Reagents may spill on this reader's deck; the mains wiring behind it must stay dry. The wall between them also carries the lifting cover. Millimetres: x right, y back from the case's centre, z up from the deck.

- Chamber sides, x ±191: M4 threads at y 26, z −12 and y 60, z −34.
- Foam on the deck, 3 thick, 8 wide, along y 77.
- Pumps end at y 73; the roof is at z 138.5.
- Two hinges turn about y 50, z 126.5, at x ±116, with 1.2 N m each. Their fixed leaves face up at z 132, M4 screws at y 62.5, 25 apart.
- The cover's arms, 40 wide, front faces 9.5 from the axis, must stop at 82° open.
- Grommets, z 26: 30 round at x 28 and 112, 70 × 20 at x −136.
- Switch M5 × 0.5 at x −116, z 94.5.

Yearly need: 300.

I make the wall, a shelf for the hinges and two side wings from one sheet of 4 mm 5052 aluminium, laser cut, bent and powder coated. The sheet is thick enough to be threaded for the hinge screws and the switch. These threads and the four wing holes are masked from the powder: a coat of 0.08 mm would narrow a 4.1 mm hole to 3.94 mm and a 5.1 mm hole to 4.94 mm, and the screws would jam. If only the 40 mm under a hinge, less its two screw holes, carried its torque, the stress would be 1,200/(32 × 4²/6) = 14 MPa.

The foot ends 2 mm above the deck and squeezes the foam by a third.

The left wing places the hinge line. Its 4.1 mm holes are 40 mm apart, so 0.1 mm of play moves the hinges, 150 mm higher, by about 0.4 mm. The right wing stands 1 mm off the chamber and has 5.1 mm holes for 5 mm shoulder screws. It can slide, so an error in the bent width does not strain the wall.

Windows 44 mm wide let the arms rise through the shelf. The 10 mm strip left in front of each window stops them at 82°.

CAD program (FreeCAD, mm):

```python
"""Bulkhead. Here z counts from the bench, and the deck is at 190."""

import FreeCAD as App
import Part
from FreeCAD import Vector

UP, DOWN, FRONT, BACK = Vector(0, 0, 1), Vector(0, 0, -1), Vector(0, -1, 0), Vector(0, 1, 0)
LEFT, RIGHT = Vector(-1, 0, 0), Vector(1, 0, 0)
SIDES = (-1, 1)

DECK_Z = 190
ROOM_X = 183
SIDE_T = 8
BOX_X = ROOM_X + SIDE_T
PLATE_T, BULK_Y, BULK_TOP, BULK_FRONT, WINDOW = 4, 75, 326, 10, (44, 20, 52)
HINGE_X = 116
HINGE_Y = 50
HINGE_T = 5
BARREL_R = 5.5
HINGE_HOLES = 25
HINGE_Z = BULK_TOP - PLATE_T - BARREL_R
HINGES = [Vector(s * HINGE_X, HINGE_Y, HINGE_Z) for s in SIDES]
LEAF_SCREWS = [Vector(s * HINGE_HOLES / 2, HINGE_HOLES / 2, BARREL_R - HINGE_T) for s in SIDES]
COVER_MAGNET = Vector(0, -BARREL_R, -32)  # in the cover's left arm
COVER_SWITCH = (HINGES[0] + Vector(0, BULK_Y - HINGE_Y, COVER_MAGNET.z), FRONT)
WING_SPOTS, WING_HOLE, BULK_GAP = [(26, 178), (60, 156)], 4.1, 2  # close holes, far apart, place the hinge line
WING_PLAY, WING_SLIP = 1, 5.1  # the left wing is screwed tight; the right one slides on shoulder screws
WING_SCREWS = [(Vector(-BOX_X - PLATE_T, y, z), LEFT) for y, z in WING_SPOTS]
WING_PINS = [(Vector(BOX_X, y, z), RIGHT) for y, z in WING_SPOTS]
GROMMET_Z = 216
RIBBON_X = -136
RIBBON_SLOT = (70, 20)
GROMMET_D = 30
GROMMETS = [(Vector(x, BULK_Y + PLATE_T / 2, GROMMET_Z), BACK) for x in (28, 112)]
SHOULDER_L = 6


def block(x0, x1, y0, y1, z0, z1):
    return Part.makeBox(x1 - x0, y1 - y0, z1 - z0, Vector(x0, y0, z0))


def rod(places, d, low, high):
    return [Part.makeCylinder(d / 2, high - low, p + way * low, way) for p, way in places]


def drill(places, d, depth):
    return rod(places, d, -depth, 0)


def edges_along(shape, way):
    return [e for e in shape.Edges if (e.Vertexes[1].Point - e.Vertexes[0].Point).cross(way).Length < 1e-6]


def slab(box, way, radius):
    return box.makeFillet(radius, edges_along(box, way))


def bent(t, way, outer, inner):
    """Sheet between two boxes, bent to an inside radius of one thickness."""
    skins = []
    for box, radius in ((outer, 2 * t), (inner, t)):
        # the edges at the back, except the one at the foot
        bends = [
            e for e in edges_along(box, way)
            if e.CenterOfMass.y > BULK_Y - t and e.CenterOfMass.z > DECK_Z + BULK_GAP + t
        ]
        skins.append(box.makeFillet(radius, bends))
    return skins[0].cut(skins[1])


t = PLATE_T
y, low = BULK_Y + t / 2, DECK_Z + BULK_GAP
left, right = -BOX_X - t / 2, BOX_X + WING_PLAY + t / 2
wing, wing_low = WING_SPOTS[0][0] - 10, WING_SPOTS[1][1] - 8

high = BULK_TOP - 2 * t - 2
back = bent(
    t, UP,
    block(left - t / 2, right + t / 2, wing, BULK_Y + t, low, high),
    block(left + t / 2, right - t / 2, wing, BULK_Y, low, high),
)
x0, x1 = t + 2 - BOX_X, BOX_X - t - 2
top = bent(
    t, RIGHT,
    block(x0, x1, BULK_FRONT, BULK_Y + t, low, BULK_TOP),
    block(x0, x1, BULK_FRONT, BULK_Y, low, BULK_TOP - t),
)
wings = [block(x - t / 2, x + t / 2, wing, BULK_Y - t - 3, wing_low, low) for x in (left, right)]
bulkhead = back.multiFuse([top] + wings).removeSplitter()

cuts = []
for s in SIDES:
    x = s * HINGE_X
    window = block(x - WINDOW[0] / 2, x + WINDOW[0] / 2, WINDOW[1], WINDOW[2], BULK_TOP - t, BULK_TOP)
    cuts.append(slab(window, UP, 2))
cuts += drill(WING_SCREWS, WING_HOLE, t)
cuts += rod(WING_PINS, WING_SLIP, 0, SHOULDER_L)
cuts += drill([COVER_SWITCH], 5, t)  # M5 x 0.5
cuts += drill([(h + p, DOWN) for h in HINGES for p in LEAF_SCREWS], 4, HINGE_T + t)
cuts += rod(GROMMETS, GROMMET_D, -t, t)
w, h = RIBBON_SLOT
ribbon = block(RIBBON_X - w / 2, RIBBON_X + w / 2, y - t, y + t, GROMMET_Z - h / 2, GROMMET_Z + h / 2)
cuts.append(slab(ribbon, BACK, 6))

result = bulkhead.cut(cuts).removeSplitter()
Part.show(result)
```
